Two scissor blades, each 1.13 mm thick, lie face to face and need a permanent pivot.

Measure from the outer face of the moving blade. That blade has a 2.5 mm hole, countersunk at 90° to 3.3 mm on its outer face. The fixed blade behind it has a 1.9 mm hole, countersunk at 90° to 2.7 mm on its own outer face, 2.26 mm from the datum. Nothing may stand proud on either side, because the scissors fold into a close slot.

The moving blade must turn freely however hard the joint is closed in assembly, yet with no more than a few hundredths of a millimetre of end play. A 20 N thumb, 29 mm behind the pivot, cuts as near as 9 mm ahead of it. The joint gets wet. We need 50,000 a year.

The risk is that closing the joint clamps the moving blade. A stepped rivet avoids it: a 2.4 mm shoulder, exactly 1.13 mm from the head's face, seats on the fixed blade and takes the force of peening. The sunk head is drawn 0.03 mm shy of its countersink, and that is the end play. Cold heading holds the shoulder's length only to about 0.05 mm, so some joints would still clamp if it were left as headed. The shoulder is therefore headed 0.1 mm long and faced back to ±0.01 mm from the head's cone. I ask the moving blade's designer to hold its countersink to ±0.01 mm from the blade's inner face. The end play is then 0.01 to 0.05 mm; a head only 0.02 mm shy could be left with none.

From the shoulder a 1.9 mm tail passes through the fixed blade and is peened into the 2.7 mm countersink, flush at 2.26 mm. The program draws it in that state. To enter the 1.9 mm hole, the rivet is made with a straight tail, 1.85 mm thick and 1.39 mm long, which swells to fill the hole and the countersink. The head is 3.04 mm across, with a 0.1 mm straight rim instead of a feather edge.

Cutting close to the pivot, the blade bears with 20 × 29 / 9 = 64 N, and the rivet carries 64 + 20 = 84 N. Over the tail's 2.84 mm² that is 30 MPa.

So strength doesn't decide the material. I take 304 stainless wire, cold headed: it is soft enough to peen and resists rust.

The part in CadQuery (millimetres):

```python
"""Scissor rivet, drawn as peened."""

import cadquery as cq

thin_spring_t = 1.17
side_play = 0.04  # the blades are ground this much thinner than the handle spring beside them, and run oiled
scissor_t = thin_spring_t - side_play
pin_play = 0.1
rivet_d = 1.9
rivet_shoulder_d = 2.4
rivet_sink = 0.4
lever_hole_d = rivet_shoulder_d + pin_play
lever_play = 0.03  # under the rivet's head, when its shoulder is peened tight on the fixed blade; the shoulder is faced to ±0.01 from the cone


def rivet_profile(tail):
    """Half section from the sunk head on through the given tail. The shoulder seats on the fixed blade, so that peening can't clamp the moving one."""
    r, cone = rivet_shoulder_d / 2, lever_hole_d / 2 + rivet_sink - lever_play
    return [(0, 0), (cone - 0.1, 0), (cone - 0.1, 0.1), (r, cone - r), (r, scissor_t), (rivet_d / 2, scissor_t), *tail]


r, top = rivet_d / 2, 2 * scissor_t

result = (
    cq.Workplane("XZ")
    .polyline(rivet_profile([(r, top - rivet_sink), (r + rivet_sink, top), (0, top)]))
    .close()
    .revolve(360, (0, 0, 0), (0, 1, 0))
)
```
